A driverless tugger reads a magnetic tape on the floor with a circuit board, and this part holds and shelters that board; 30 are needed a year. The board is 176 × 30 × 1.6 mm, with 3.2 mm holes on its long centre line 62 mm either side of the middle, and its underside must lie 30 mm above the floor. Parts on its top stand up to 8.9 mm high, and it is to be cast in with a poured compound that covers them by 3 mm. A flat bracket plate, 204 × 40 mm, closes the top at 45 mm above the floor, with screws 95 mm either side of the middle; the lead leaves upward through it. Nothing may hang lower than 15 mm above the floor. The part must not disturb the tape's field, and meets dust and wet cleaning.

A plastic tray leaves the magnetic field alone and serves as the mould for the compound. At 30 a year I print it in PETG, standing on its floor, so it needs no supports.

The tray is 204 × 40 × 25 mm, and its underside runs 20 mm above the floor. The pocket is 178 × 35 mm, which leaves 1 mm at the board's ends and 2.5 mm along its sides for compound to flow down. The long walls and the floor are 2.5 mm.

Two 7 mm bosses hold the board 10 mm above the tray's underside. Their 2.3 mm holes take tapping screws and stop 1.2 mm above the underside, so they stay closed to water.

The bracket's screws go into solid ends 13 mm long, outside the pocket, where they can't open a leak.

A 12 mm wide notch in one long rim starts at 23.5 mm, the compound's level. That covers the tallest part by 3 mm, and water on top runs off.

CAD program (build123d, mm):

```python
"""Sensor housing. A potting shell; a notch in its rim lets water run off the potting.
The origin is the middle of its underside, 20 above the floor; z is up."""

from build123d import *

SENSOR_BOX = (204, 40, 25)
SENSOR_WALL = 2.5
SENSOR_LID_X, SENSOR_BOARD, SENSOR_BOARD_Z = 95, (176, 30), 10
SENSOR_BOARD_HOLES, SENSOR_BOSS_D = ((-62, 0), (62, 0)), 7
SENSOR_POCKET, POTTING_Z, SPILL_W = (SENSOR_BOARD[0] + 2, SENSOR_BOX[1] - 2 * SENSOR_WALL), 23.5, 12
SIDES = (1, -1)
FROM_BELOW = (Align.CENTER, Align.CENTER, Align.MIN)
CUT = Mode.SUBTRACT


def block(xs, ys, zs, mode=Mode.ADD):
    with Locations([(sum(xs) / 2, sum(ys) / 2, sum(zs) / 2)]):
        Box(abs(xs[1] - xs[0]), abs(ys[1] - ys[0]), abs(zs[1] - zs[0]), mode=mode)


def both(size):
    return -size / 2, size / 2


def rounds(d, z0, z1, spots=((0, 0),), plane=Plane.XY, mode=Mode.ADD):
    """Bosses of diameter d, square to the plane."""
    with Locations([plane.location * Pos(u, v, min(z0, z1)) for u, v in spots]):
        Cylinder(d / 2, abs(z1 - z0), align=FROM_BELOW, mode=mode)


def holes(d, z0, z1, spots=((0, 0),), plane=Plane.XY):
    rounds(d, z0, z1, spots, plane, CUT)


def pad(w, h, z0, z1, radius, spots=((0, 0),), plane=Plane.XY, mode=Mode.ADD):
    """Rectangles with round corners, extruded from z0 to z1."""
    with BuildSketch(plane.offset(z0)) as sketch:
        with Locations(list(spots)):
            RectangleRounded(w, h, radius)
    extrude(sketch.sketch, z1 - z0, dir=plane.z_dir, mode=mode)


w, d, h = SENSOR_BOX
with BuildPart() as housing:
    pad(w, d, 0, h, 5)
    pad(*SENSOR_POCKET, SENSOR_WALL, h, 2, mode=CUT)
    block(both(SPILL_W), (0, d), (POTTING_Z, h), CUT)
    rounds(SENSOR_BOSS_D, 0, SENSOR_BOARD_Z, SENSOR_BOARD_HOLES)
    holes(2.3, 1.2, SENSOR_BOARD_Z, SENSOR_BOARD_HOLES)
    holes(2.3, h - 10, h, [(s * SENSOR_LID_X, 0) for s in SIDES])

result = housing.part
```
